A robot's shoulder needs a cover over the drive that twists its upper arm; 120 are needed a year, for indoor use. It stands on a flat plate, 120 mm wide and rounded in front about the drive's upright axis. Four 2.9 mm tapping screws come up through the plate to hold it, 44 and 140 mm behind that axis and 52 mm to each side. Measured from that axis and the plate's top, the drive is 102 mm across at its foot and 92 mm high with its socket, and its cable arches to 102 mm. A driver board lies behind it, and both give off heat. At the rear an upright wall, 88 mm wide and 95 high with a round top of 44 mm radius, starts 171 mm behind the axis. The whole shoulder rolls from −15° to 130°, counted outward, about a level axis 51 mm above the plate. It turns on a hub, 72 mm across, that meets the upright wall from behind. It passes a fixed plate 176 mm behind the upright axis, whose screw heads stand 0.8 mm proud, and a fixed bar 75 mm inboard of the roll axis.

At 120 a year a plain shell is worth an aluminium mould, so this is ABS with 3 mm walls and 0.6° of draft. It is 234 mm long and 108 high, which leaves 3 mm between the cable's arch and the ceiling. Its rear face stands 2 mm clear of the fixed plate and 1.2 mm clear of that plate's screw heads. The crown is rounded to 40 mm at the front and sides, so that the upper corners turn at about 66 mm from the roll axis and pass the bar at 75. The lower inboard edge is 79 mm from that axis, but at −15° it has come only 71 mm inboard, which leaves nearly 4 mm.

The rear wall has a notch for the upright wall and the hub behind it, with 0.5 mm of room round the upright wall's top. The notch's edges lean 3°, because the mould's halves meet there and would scrape on parallel faces. Inside, the rear wall meets the others with a 1.5 mm radius. Two columns of six slots in the front crown let warm air out. They stop short of the top, where their lips would thin to nothing. They run level, across the mould's draw, so the mould needs a slide in front to form them.

The plate's screws hold in four lugs, 10 mm square and 14 high. These are made apart and bonded inside against the side walls, as lugs so thick would leave sink marks if they were moulded on. The program below leaves them out.

CAD program (build123d, mm):

```python
"""Shoulder cover. x points forward from the drive's upright axis; z points up from the roll axis, so the plate's top lies at z = -51."""

import math
from dataclasses import dataclass, replace
from build123d import *

WALL = 3  # of the covers
DRAFT = 0.6  # degrees, on those that are moulded
SHUT_OFF = 3  # degrees, on the edges of their notches, where the mould's halves meet
SPLAY = math.tan(math.radians(SHUT_OFF))
INSIDE_R = WALL / 2  # where two of their walls meet
PITCH = {2.5: 0.45, 3: 0.5, 4: 0.7, 5: 0.8, 6: 1, 8: 1.25, 10: 1.5}
CLEARANCE = {2.5: 2.9, 2.9: 3.4, 3: 3.4, 4: 4.5, 5: 5.5, 6: 6.6, 8: 9, 10: 11}
COUNTERBORE = {2.5: 5.2, 2.9: 6.5, 3: 6.5, 4: 7.8, 5: 9.2, 6: 11, 8: 14, 10: 17.5}
TAPPING_PILOT = 2.3
DOWEL_FIT, DOWEL_ROOM, REAMING = 0.02, 0.3, 0.2
CLINCH = {3: (4.2, 6.3, 1.5), 4: (5.4, 7.9, 2)}  # self-clinching nuts: shank, body, height
X, Y, Z = Vector(1, 0, 0), Vector(0, 1, 0), Vector(0, 0, 1)
UP = (Align.CENTER, Align.CENTER, Align.MIN)
DOWN = (Align.CENTER, Align.CENTER, Align.MAX)
CUT = Mode.SUBTRACT


def level(z):
    """Sketches in x, y; extrudes upward."""
    return Plane.XY.offset(z)


def front(x):
    """Sketches in y, z; extrudes forward."""
    return Plane.YZ.offset(x)


def frame(origin, z_dir, x_dir=None):
    return Location(Plane(origin, x_dir=x_dir or (Y if abs(Vector(z_dir).X) > 0.9 else X), z_dir=z_dir))


def facing(way, points):
    return [frame(p, way) for p in points]


def polar(d, count, start=0):
    return [(d / 2 * math.cos(a := math.radians(start + 360 * k / count)), d / 2 * math.sin(a)) for k in range(count)]


def both(points):
    """A half outline on y > 0, closed by its mirror image."""
    return [*points, *((p[0], -p[1], *p[2:]) for p in reversed(points))]


def grid(xs, ys):
    return [(x, y) for x in xs for y in ys]


def outline(plane, corners):
    """A face through corners (u, v) or (u, v, radius)."""
    points, runs = [Vector(c[0], c[1]) for c in corners], []
    for k, (p, corner) in enumerate(zip(points, corners)):
        radius = corner[2] if len(corner) > 2 else 0
        back, ahead = (points[k - 1] - p).normalized(), (points[(k + 1) % len(points)] - p).normalized()
        half = math.radians(back.get_angle(ahead)) / 2
        reach = radius / math.tan(half)
        runs.append([p + back * reach, p + (back + ahead).normalized() * (radius / math.sin(half) - radius), p + ahead * reach] if radius > 0 else [p])
    edges = []
    for run, following in zip(runs, runs[1:] + runs[:1]):
        if len(run) > 1:
            edges.append(Edge.make_three_point_arc(*run))
        if (following[0] - run[-1]).length > 1e-6:
            edges.append(Edge.make_line(run[-1], following[0]))
    face = Face(Wire(edges))
    return plane * (face if face.normal_at().Z > 0 else -face)


def rect(u0, u1, v0, v1, radius=0):
    return [(u0, v0, radius), (u1, v0, radius), (u1, v1, radius), (u0, v1, radius)]


def inset(corners, by):
    """The corners of a convex outline, moved inward."""
    points, out = [Vector(c[0], c[1]) for c in corners], []
    for k, (p, corner) in enumerate(zip(points, corners)):
        back, ahead = (points[k - 1] - p).normalized(), (points[(k + 1) % len(points)] - p).normalized()
        q = p + (back + ahead).normalized() * (by / math.sin(math.radians(back.get_angle(ahead)) / 2))
        out.append((q.X, q.Y, max(corner[2] - by, 0) if len(corner) > 2 and corner[2] else 0))
    return out


def bore(d, depth, places):
    with Locations(*places):
        Cylinder(d / 2, depth, align=DOWN, mode=CUT)


def boss(d, height, places, mode=Mode.ADD):
    with Locations(*places):
        Cylinder(d / 2, height, align=UP, mode=mode)


def lead_in(d, at, size=0.5):
    """Chamfers the mouth of a bore."""
    with Locations(at):
        Cone(d / 2, d / 2 + size, size, align=DOWN, mode=CUT)


def rim(part, way):
    """The outer edges of the face that lies furthest along way."""
    return part.faces().filter_by(GeomType.PLANE).sort_by(Axis((0, 0, 0), way))[-1].outer_wire().edges()


def drafted(face, way, height):
    """Narrows as it rises along way."""
    with BuildPart() as body:
        extrude(face, height, dir=way)
        draft([wall for wall in body.faces() if abs(wall.normal_at().dot(way)) < 0.01], Plane(face.center(), z_dir=way), DRAFT)
    add(body.part)


def vents(at, columns, rows, length, width, pitch, depth=20, taper=0):
    """Columns of slots along the x of a frame that looks out of the wall."""
    slots = grid([(k - (columns - 1) / 2) * (length + 4) for k in range(columns)], [(k - (rows - 1) / 2) * pitch for k in range(rows)])
    extrude([-outline(Plane(at * Pos(0, 0, depth / 2)), rect(x - length / 2, x + length / 2, y - width / 2, y + width / 2, width / 2)) for x, y in slots], depth, taper=taper, mode=CUT)


@dataclass
class Screws:
    """A set of screws: each seat lies under a head and looks the way that the screw comes out; the thread begins at grip."""

    m: float
    length: float
    grip: float
    seats: list
    kind: str = "Cap"

    @property
    def name(self):
        return f"Tapping screw {self.m}x{self.length}" if self.kind == "Tapping" else f"{self.kind} screw M{self.m}x{self.length}"

    def at(self, depth):
        return [seat * Pos(0, 0, -depth) for seat in self.seats]

    def moved(self, by):
        return Screws(self.m, self.length, self.grip, [by * seat for seat in self.seats], self.kind)

    def mirrored(self):
        return Screws(self.m, self.length, self.grip, [reflect(seat) for seat in self.seats], self.kind)

    def clear(self, sink=0):
        bore(CLEARANCE[self.m], self.grip, self.seats)
        if sink:
            boss(COUNTERBORE[self.m] + (self.kind == "Button"), sink, self.seats, CUT)

    def tap(self, through=0):
        if self.kind == "Tapping":
            bore(TAPPING_PILOT, math.ceil(self.length - self.grip) + 2, self.at(self.grip))
            return
        depth = through or math.ceil(self.length - self.grip + max(1.5 * PITCH[self.m], 1))
        bore(self.m, depth, self.at(self.grip))
        if not through:
            bore(round(self.m - PITCH[self.m] + 0.01, 1), depth + 2.5 * PITCH[self.m], self.at(self.grip))

    def clinch(self, sheet):
        bore(CLINCH[self.m][0], sheet, self.at(self.grip))

    def threads(self):
        """For a bought part that takes these screws."""
        ends = zip(self.at(self.grip), self.at(math.ceil(self.length - self.grip + 0.7) + self.grip))
        return [{"male": False, "d": self.m, "pitch": PITCH[self.m], "from": list(a.position), "to": list(b.position)} for a, b in ends]


@dataclass
class Dowels:
    """They take the torque across a screwed face: each seat lies in that face and looks out of the piece that they are pressed into."""

    d: float
    length: float
    seats: list
    depth: float = 0  # to which they are pressed, if not half way

    def __post_init__(self):
        self.depth = self.depth or self.length / 2

    @property
    def name(self):
        return f"Dowel {self.d}x{self.length}"

    def moved(self, by):
        return Dowels(self.d, self.length, [by * seat for seat in self.seats], self.depth)

    def ream(self, d, depth, seats):
        bore(d, depth, seats)
        bore(self.d - REAMING, depth + 2, seats)

    def tight(self, through=0):
        if through:
            bore(self.d - DOWEL_FIT, through, self.seats)
        else:
            self.ream(self.d - DOWEL_FIT, self.depth, self.seats)

    def loose(self, through=0):
        if through:
            boss(self.d + DOWEL_FIT, through, self.seats, CUT)
        else:
            self.ream(self.d + DOWEL_FIT, self.length / 2 + 0.5, [seat * Rot(180, 0, 0) for seat in self.seats])

    def clear(self, through):
        boss(self.d + DOWEL_ROOM, through, self.seats, CUT)


def reflect(place):
    """The same place on the other side of y = 0."""
    plane = Plane(place)
    origin, x_dir, z_dir = (Vector(v.X, -v.Y, v.Z) for v in (plane.origin, plane.x_dir, plane.z_dir))
    return Location(Plane(origin, x_dir=x_dir, z_dir=z_dir))


SEAL_LIP = 5  # of the seat plate, in front of the crossed roller bearing
SPIGOT = 2
CLAMP_RING = 4
BEARING_RING = 3
NIP = 0.03
GROOVE_W = 0.7
GROOVE_DEEP = 0.4
GROOVE_LAND = 0.8
TUBE_FLANGE = 2.5
READER = 1.6
BEARING_FIT = 0.01  # k5 on shafts, N7 in housings


@dataclass
class Drive:
    size: int
    ratio: int
    rated: float  # N m: motor x ratio x 0.7
    peak: float
    speed: float
    gear_mean: float  # the largest mean torque that the gear bears
    stand: float  # output face above the seat plate
    od: float  # circular spline: diameter, width, pilot, bolt circle, screw and its length and sinking
    width: float
    pilot: float
    pcd: float
    m: float
    ring_length: float
    ring_sink: float
    teeth_d: float  # flexspline: pitch circle, length, boss, bolt circle
    cup: float
    boss_d: float
    boss_t: float
    boss_bore: float
    boss_pcd: float
    cup_length: float
    out: tuple  # output screws: thread, bolt circle, number
    dowel_pcd: float
    out_pilot: float
    roller: tuple  # bore, outside, width
    ball: tuple
    ball_name: int
    washer: tuple  # preloads the rotor's bearings: outside, bore, sheet, fitted and free height, force
    motor: tuple  # outside, stack, length over the windings, air gap, bore
    motor_torque: float
    amps: float
    tube: float
    brake: float  # N m
    grams: tuple  # circular spline, flexspline, wave generator, stack, windings, rotor
    seat_pcd: float = 0  # a second ring of screws, outside a bearing that is too wide for the first

    def __post_init__(self):
        self.name = f"{self.size} wide" if self.seat_pcd else str(self.size)
        motor_d, stack, length = self.motor[:3]
        self.plate_top = -self.stand
        self.roller_top = self.plate_top - SEAL_LIP
        self.roller_low = self.roller_top - self.roller[2]
        self.plate_low = self.roller_low - SPIGOT
        self.plate = self.plate_top - self.plate_low
        self.cup_top = self.roller_low - CLAMP_RING
        self.spline_low = self.cup_top - self.cup
        self.spline_top = self.spline_low + self.width
        self.winding_top = self.spline_low - 7
        self.winding_low = self.winding_top - length
        self.stack_top = self.winding_top - (length - stack) / 2
        self.stack_low = self.stack_top - stack
        self.housing_low = self.winding_low - 2.5
        self.cap_low = self.housing_low - 2.5
        self.reader_top = self.cap_low - 12
        self.end = self.reader_top - READER
        self.ball_lows = (self.spline_low - 3.5 - self.ball[2], self.cap_low + 1 + self.washer[3])
        self.groove_d, self.groove_low = self.ball[1] + 2 * GROOVE_DEEP, self.ball_lows[0] - GROOVE_W
        self.nose_d, self.nose_low = self.ball[1] + 5, self.groove_low - GROOVE_LAND
        self.flange_d, self.seal_d, self.body_d = self.roller[1] - 18, self.roller[1] - 10, motor_d + 14
        self.lead = frame((self.body_d / 2, 0, self.winding_low + 1.5), X)
        seat = self.plate_top - self.ring_sink
        self.ring_screws = Screws(self.m, self.ring_length, seat - self.spline_low, [Pos(x, y, seat) for x, y in polar(self.pcd, 12)])
        self.seat_sink, self.seat_screws = self.ring_sink, self.ring_screws
        if self.seat_pcd:
            self.seat_sink = self.m + 0.2
            self.seat_screws = Screws(self.m, self.ring_length, self.plate + BEARING_RING - self.seat_sink, [Pos(x, y, self.plate_top - self.seat_sink) for x, y in polar(self.seat_pcd, 12)])
        # Eight screws and two hardened dowels tie the flexspline to the hub: 410 N m against a peak of 200.
        self.cup_grip, turn = CLAMP_RING + self.boss_t + TUBE_FLANGE, 22.5 * (self.out[2] == 8)
        self.cup_screws = Screws(self.m, self.cup_length, self.cup_grip, facing(-Z, [(x, y, self.roller_low - self.cup_grip) for x, y in polar(self.boss_pcd, 8, turn)]))
        self.cup_dowels = Dowels(self.m, {5: 20, 4: 20, 3: 16}[self.m], facing(-Z, [(x, y, self.roller_low) for x, y in polar(self.boss_pcd, 2, 22.5 - turn)]))
        self.dowels = Dowels(self.m, {5: 16, 4: 12, 3: 10}[self.m], [Pos(x, y) for x, y in polar(self.dowel_pcd, 2, 90)])
        self.cap_screws = self.rear_screws(0, 22)

    def rear_screws(self, extra, length):
        return Screws(3, length, self.housing_low - self.end + extra, facing(-Z, [(x, y, self.end - extra) for x, y in polar(self.body_d - 7, 3, 60)]))

    def output_screws(self, grip, length, count=0):
        """On a circle of 8 or 16; the last is left out where a cable passes."""
        m, pcd, most = self.out
        return Screws(m, length, grip, [Pos(x, y, grip) for x, y in polar(pcd, 8 * math.ceil(most / 8), 22.5)[: count or most]])

    def cut_seat(self, at):
        """In a link's plate: the bearing's seat, the seal's bore and the ring of screws."""
        bore(self.seal_d, self.plate, [at * Pos(0, 0, self.plate_top)])
        bore(self.roller[1] - BEARING_FIT, self.roller_top - NIP - self.plate_low, [at * Pos(0, 0, self.roller_top - NIP)])
        lead_in(self.seal_d, at * Pos(0, 0, self.plate_top))
        lead_in(self.roller[1] - BEARING_FIT, at * Pos(0, 0, self.plate_low) * Rot(180, 0, 0))
        self.seat_screws.moved(at).clear(self.seat_sink)

    def cut_pilot(self, at, thick):
        """In the next link's plate: the bore for the hub's pilot, which the cable passes, and the holes for its dowels."""
        self.dowels.moved(at).loose()
        boss(self.out_pilot, thick, [at], CUT)
        lead_in(self.out_pilot, at * Rot(180, 0, 0))


D25 = Drive(size=25, ratio=120, rated=105, peak=200, speed=120, gear_mean=140, stand=1, od=85, width=10, pilot=67, pcd=75, m=4, ring_length=55, ring_sink=4.2,
            teeth_d=63.5, cup=32, boss_d=40, boss_t=5, boss_bore=20, boss_pcd=30, cup_length=18, out=(4, 30, 8), dowel_pcd=30, out_pilot=20,
            roller=(40, 65, 10), ball=(20, 32, 7), ball_name=6804, washer=(31.6, 26.4, 0.4, 1.6, 3, 50),
            motor=(70, 18, 28, 51, 40), motor_torque=1.25, amps=8.2, tube=15, brake=2, grams=(210, 84, 105, 161, 110, 112))
D25_WIDE = replace(D25, roller=(50, 80, 13), out=(4, 42, 8), dowel_pcd=42, seat_pcd=92, ring_length=30, ring_sink=32.2)


def splayed(r, run):
    """How far a notch's leaning edge lies from the middle of its round end, that far toward the rim."""
    return r * math.hypot(1, SPLAY) + run * SPLAY


def round_notch(r, rim_at):
    mouth, end = splayed(r, -rim_at), splayed(r, -r)
    return [(-mouth, rim_at), (mouth, rim_at), (end, r, r), (-end, r, r)]


ROLL_X = -171
SHOULDER_R, SHOULDER_TOP, SHOULDER_REAR, SHOULDER_WALL_R = 60, 57, ROLL_X - WALL, 44
TWIST_Z = -72
TWIST_BACK = TWIST_Z - D25_WIDE.plate_low
SHOULDER_OUTLINE = both([(SHOULDER_REAR, SHOULDER_R), (SHOULDER_R, SHOULDER_R, SHOULDER_R)])
SHOULDER_NOTCH = round_notch(SHOULDER_WALL_R + 0.5, TWIST_BACK)


def shoulder_skin(wall):
    with BuildPart() as skin:
        drafted(outline(level(TWIST_BACK), inset(SHOULDER_OUTLINE, wall)), Z, SHOULDER_TOP - wall - TWIST_BACK)
        fillet(rim(skin, Z).sort_by(Axis.X)[1:], 40 - wall)
        if wall:
            fillet(rim(skin, -X).sort_by(Axis.Z)[1:], INSIDE_R)
    return skin.part


with BuildPart() as cover:
    add(shoulder_skin(0))
    add(shoulder_skin(WALL), mode=CUT)
    extrude(outline(front(SHOULDER_REAR), SHOULDER_NOTCH), WALL + 2, mode=CUT)
    vents(frame((42, 0, 37), X), 2, 6, 17, 2.6, 4.6, 36, DRAFT)  # nearer the crown, the top row's lips would run out to nothing

result = cover.part
```
